On the front axle of a flywheel toy car, 200,000 a year, a bevel gear must turn a vertical gear at 11 to 8 and carry 48 mN m when the tyres slip. Take the point where the two axes cross at 90 degrees as datum: the mating gear has 8 straight teeth of 22.5 degrees pressure angle, 2.3 to 4.4 above the axle, with a tip cone of 45 degrees and teeth that fill 0.48 of the pitch. The 1.5 mm axle is knurled from 2 to 7.4 along its length, with 14 straight teeth that stand 0.07 proud; fixed faces at 1.32 and 7.85, at their closest, must guide the gear endwise; a trough of 4.25 radius lies below it, and a wheel turns 4.4 above the axle.

At a mean radius of 3.15, 48 mN m puts about 15 N on teeth of module 0.6, so the gear is moulded in nylon with 30% glass. The mating teeth fill 0.48 of the pitch. These fill 0.38, which leaves room for backlash.

The 11 teeth are cut off at a diameter of 8. That leaves 0.25 to the trough and 0.4 to the wheel above. A nose at 1.45 and a hub that ends at 7.8 run between the two fixed faces with 0.18 of float, so the gear's own length sets the depth of mesh and nothing is shimmed. The 1.49 bore runs through the whole 6.35, so the gear sits square on its axle.

Behind the teeth the back steps down to 7 across. The gate's scar lies on this step, clear of trough and wheel. One tooth gap runs through to it, for the mould steel under the gate.

CAD program (build123d, mm):

```python
"""Crown gear. z runs along the axle, and z = 0 lies on the mating gear's axis. Nose and hub run between two faces of the chassis, so its own length sets the depth of the mesh."""

from math import acos, asin, atan, cos, degrees, pi, radians, sin, tan
from build123d import *

DRAFT = 1
WALL, CASE_WALL = 1.0, 1.1  # CASE_WALL: the sides of the gear case, which carry the axles
LEAD_IN, ROOT_R = 0.3, 0.3
KNURL_PRESS = 0.01
FIT = 0.1
ON_FLOOR = (Align.CENTER, Align.CENTER, Align.MIN)
AXLE_D = 1.5
END_PLAY = 0.1  # between a gear and a thrust face
CROWN_TEETH, BEVEL_TEETH, BEVEL_PRESSURE_ANGLE = 11, 8, 22.5
CROWN_TIP_CONE, BEVEL_TIP_CONE, ROOT_CLEARANCE = 60.5, 45, 4.5  # degrees
CROWN_SHARE = 0.38
CROWN_R, CROWN_NOSE, CROWN_TOE, CROWN_BACK = 4, 1.45, 1.55, 5.2
CROWN_HUB_D = 4
CROWN_HEEL, CROWN_STEP_D, CROWN_NOTCH_D = 4.6, 7, 1.1  # the back is stepped down behind the teeth
TUB_X = 9
CROWN_END = TUB_X - CASE_WALL - END_PLAY


def post(diameter, start, end, draft=DRAFT):
    """A round boss that has this diameter at its free end and grows toward its start."""
    with BuildPart() as boss:
        with BuildSketch(Plane.XY.offset(end)):
            Circle(diameter / 2)
        extrude(amount=abs(end - start), dir=(0, 0, start - end), taper=-draft)
    return boss.part


def bore(diameter, mouth, floor, lead_in=LEAD_IN, draft=0):
    """A hole along z that has this diameter at its floor, with a chamfer at its mouth."""
    way = 1 if floor > mouth else -1
    mouth_r = diameter / 2 + abs(floor - mouth) * tan(radians(draft))
    with BuildPart() as hole:
        with BuildSketch(Plane.XZ):
            Polygon((0, mouth), (mouth_r + lead_in, mouth), (mouth_r, mouth + way * lead_in), (diameter / 2, floor), (0, floor), align=None)
        revolve(axis=Axis.Z)
    return hole.part


def rings_at(part, z, smallest, largest):
    """The round edges about the z axis at this height, between two radii."""
    return [e for e in part.edges().filter_by(GeomType.CIRCLE) if e.is_closed and (e.arc_center - Vector(0, 0, z)).length < 0.01 and smallest < e.radius < largest]


def tooth_ring(teeth, base_r, tip_r, root_r, flank, turn):
    """A ring of teeth with round roots. flank gives half a tooth's angle at a radius; the first tooth points along turn."""
    def at(radius, angle):
        return Vector(radius, 0).rotate(Axis.Z, angle)

    step, half = 360 / teeth, flank(base_r)
    foot_r = root_r / (1 - 0.8 * sin(radians(step / 2 - half)))
    with BuildSketch(mode=Mode.PRIVATE) as outline:
        with BuildLine():
            for middle in (turn + k * step for k in range(teeth)):
                for side in (-1, 1):
                    # One arc stands for each involute flank
                    ThreePointArc(*[at(r, middle + side * flank(r)) for r in (base_r, (2 * base_r + tip_r) / 3, tip_r)])
                    if foot_r < base_r:
                        Line(at(foot_r, middle + side * half), at(base_r, middle + side * half))
                Line(at(tip_r, middle - flank(tip_r)), at(tip_r, middle + flank(tip_r)))
                ThreePointArc(at(min(foot_r, base_r), middle + half), at(root_r, middle + step / 2), at(min(foot_r, base_r), middle + step - half))
        make_face()
    return outline.sketch


def bevel_teeth(teeth, mate_teeth, tip_cone, mate_tip_cone, share, toe, heel, radius, turn):
    """Straight bevel teeth with their apex at the origin, from z = toe to z = heel, cut down to a cylinder."""
    pitch = atan(teeth / mate_teeth)
    base = asin(sin(pitch) * cos(radians(BEVEL_PRESSURE_ANGLE)))
    cones = (base, radians(tip_cone), radians(90 - mate_tip_cone - ROOT_CLEARANCE))

    def involute(cone):
        return acos(min(cos(cone) / cos(base), 1)) / sin(base) - acos(min(tan(base) / tan(cone), 1))

    with BuildPart() as bevel:
        for z in (toe, heel):
            with BuildSketch(Plane.XY.offset(z)):
                add(tooth_ring(teeth, *[z * tan(cone) for cone in cones], lambda r: degrees(share * pi / teeth + involute(pitch) - involute(atan(r / z))), turn))
        loft(ruled=True)
        Cylinder(radius, 2 * heel + 1, rotation=(0, 0, turn), mode=Mode.INTERSECT)
    return bevel.part


with BuildPart() as crown:
    add(bevel_teeth(CROWN_TEETH, BEVEL_TEETH, CROWN_TIP_CONE, BEVEL_TIP_CONE, CROWN_SHARE, CROWN_TOE, CROWN_HEEL, CROWN_R, 180 / CROWN_TEETH))
    # The step keeps the gate's scar off the well and the wheel above; one tooth gap runs through to it, for the steel under the gate
    add(post(CROWN_STEP_D, CROWN_HEEL, CROWN_BACK))
    with Locations(((CROWN_STEP_D + CROWN_NOTCH_D) / 2 + FIT / 2, 0)):
        Cylinder(CROWN_NOTCH_D / 2, CROWN_HEEL, align=ON_FLOOR, mode=Mode.SUBTRACT)
    add(post(CROWN_HUB_D, CROWN_BACK - WALL, CROWN_NOSE))
    add(post(CROWN_HUB_D, CROWN_BACK, CROWN_END))
    fillet(rings_at(crown, CROWN_BACK, 0, CROWN_STEP_D / 2 - FIT), ROOT_R)
    add(bore(AXLE_D - KNURL_PRESS, CROWN_NOSE, CROWN_END), mode=Mode.SUBTRACT)

result = crown.part
```
